A 19 mm wide camera hangs between two of these upright plates in the nose of a quadcopter, held by an M2 screw and a 5 mm washer on each side. The screws are its tilt axis, and their squeeze keeps the angle. The axis lies 15.5 mm above the floor plate; the roof plate's underside is 33 mm above the floor. The floor, 3 mm thick, offers a slot 12.1 mm long centred 2.5 mm ahead of the axis. The roof, 2 mm thick, has one 7.1 mm long, centred 5 mm ahead. Slot width follows this part. Posts beside the camera leave 3.2 mm outside its flank. A strap 1.5 mm thick crosses under the roof, its front edge 3 mm behind the axis. The camera weighs 9 g and sees about 7 g of acceleration, so 0.6 N. The plates must not rattle once the roof is screwed down. Annual quantity: 100,000.

With only 0.6 N to carry, stiffness and fit decide this part. A 2 mm plate of phenolic laminate on a carbon-fabric base fits in the 3.2 mm beside the camera and still leaves over 1 mm to the posts. I rout it flat; both sides of the camera use the same piece.

Tabs 12 and 7 mm long stand in the slots with 0.1 mm of play and end flush with the outer faces of floor and roof. The height between the shoulders is 33.12 mm, 0.12 mm more than the gap, so that the roof clamps the plate when it is screwed down. The routed height and the length of the posts that set the gap each vary by about ±0.05 mm, so with only 0.04 mm more than the gap a plate could end up 0.06 mm short and rattle. I hold the height to ±0.05 mm and ask the posts' designer to hold their length to the same; the roof then always presses on the plate, by 0.02 to 0.22 mm. Round reliefs beside each tab, 1.1 mm in radius, clear the corners a cutter cannot make sharp, and the shoulders seat fully.

The screw passes through a 2.2 mm hole. Two windows save mass and leave solid laminate under the whole 5 mm washer. The top is cut back at the rear and clears the strap by 1 mm.

The model, in FreeCAD:

```python
"""Camera plate, drawn flat.

x runs rearward from the middle of the craft, so the camera's axis is at x = -68.5; y is the height above the floor plate.
CAMERA_Z and the other Z levels count from the ground.
"""

import math

import FreeCAD as App
import Part
from FreeCAD import Vector

FOOT_H = 10
ARM_T = 5
BOTTOM_T = 3
CLAMP_T = 3
TOP_T = 2
CHEEK_T = 2
HEADROOM = 25
NIP = 0.12  # the camera plates stand this much above the standoffs, so that the top plate clamps them even when both lengths are 0.05 off
Z_ARM = FOOT_H
Z_MOTOR = FOOT_H + ARM_T
Z_DECK = Z_MOTOR + CLAMP_T
Z_TOP = Z_DECK + HEADROOM
CAGE_H = Z_TOP - Z_ARM
M2_CLEAR = 2.2
WINDOW_R = 1.1
CAMERA_Y = -68.5
CAMERA_Z = 25.5
CHEEK_H = CAGE_H + NIP
CHEEK_EDGE = [(-83, 0, 0.5), (-59, 0, 0.5), (-59, 20, 3), (-66.5, 28, 2), (-66.5, CHEEK_H, 0.5), (-81, CHEEK_H, 0.5), (-84.5, 16, 30)]
CHEEK_WINDOWS = [[(-79.5, 4), (-63, 4), (-63, 10.5), (-79.5, 10.5)], [(-80, 20), (-66, 20.5), (-71, 28), (-78.5, 28)]]
LOW_TAB = (-71, 12)
HIGH_TAB = (-73.5, 7)


def rounded(corners):
    """The face inside corners (x, y, radius)."""
    points = [Vector(x, y, 0) for x, y, radius in corners]
    arcs = []
    for i, (x, y, radius) in enumerate(corners):
        corner = points[i]
        back = (points[i - 1] - corner).normalize()
        ahead = (points[(i + 1) % len(points)] - corner).normalize()
        inward = (back + ahead).normalize()
        half = back.getAngle(ahead) / 2
        reach = radius / math.tan(half)
        middle = corner + inward * (radius / math.sin(half) - radius)
        arcs.append((corner + back * reach, middle, corner + ahead * reach))
    edges = []
    for i, (start, middle, end) in enumerate(arcs):
        edges.append(Part.Arc(start, middle, end).toShape())
        edges.append(Part.LineSegment(end, arcs[(i + 1) % len(arcs)][0]).toShape())
    return Part.Face(Part.Wire(edges))


plate = rounded(CHEEK_EDGE).extrude(Vector(0, 0, CHEEK_T))
for (middle, length), level, height in ((LOW_TAB, 0, -BOTTOM_T), (HIGH_TAB, CHEEK_H, TOP_T - NIP)):
    # reliefs let the shoulders seat on the plates
    for way in (1, -1):
        plate = plate.cut(Part.makeCylinder(WINDOW_R, CHEEK_T, Vector(middle + way * (length / 2 + WINDOW_R), level, 0)))
    tab = Part.makeBox(length, abs(height), CHEEK_T, Vector(middle - length / 2, min(level, level + height), 0))
    plate = plate.fuse(tab).removeSplitter()
for window in CHEEK_WINDOWS:
    plate = plate.cut(rounded([(*corner, 1.5) for corner in window]).extrude(Vector(0, 0, CHEEK_T)))
plate = plate.cut(Part.makeCylinder(M2_CLEAR / 2, CHEEK_T, Vector(CAMERA_Y, CAMERA_Z - Z_ARM, 0)))

result = plate
Part.show(result)
```
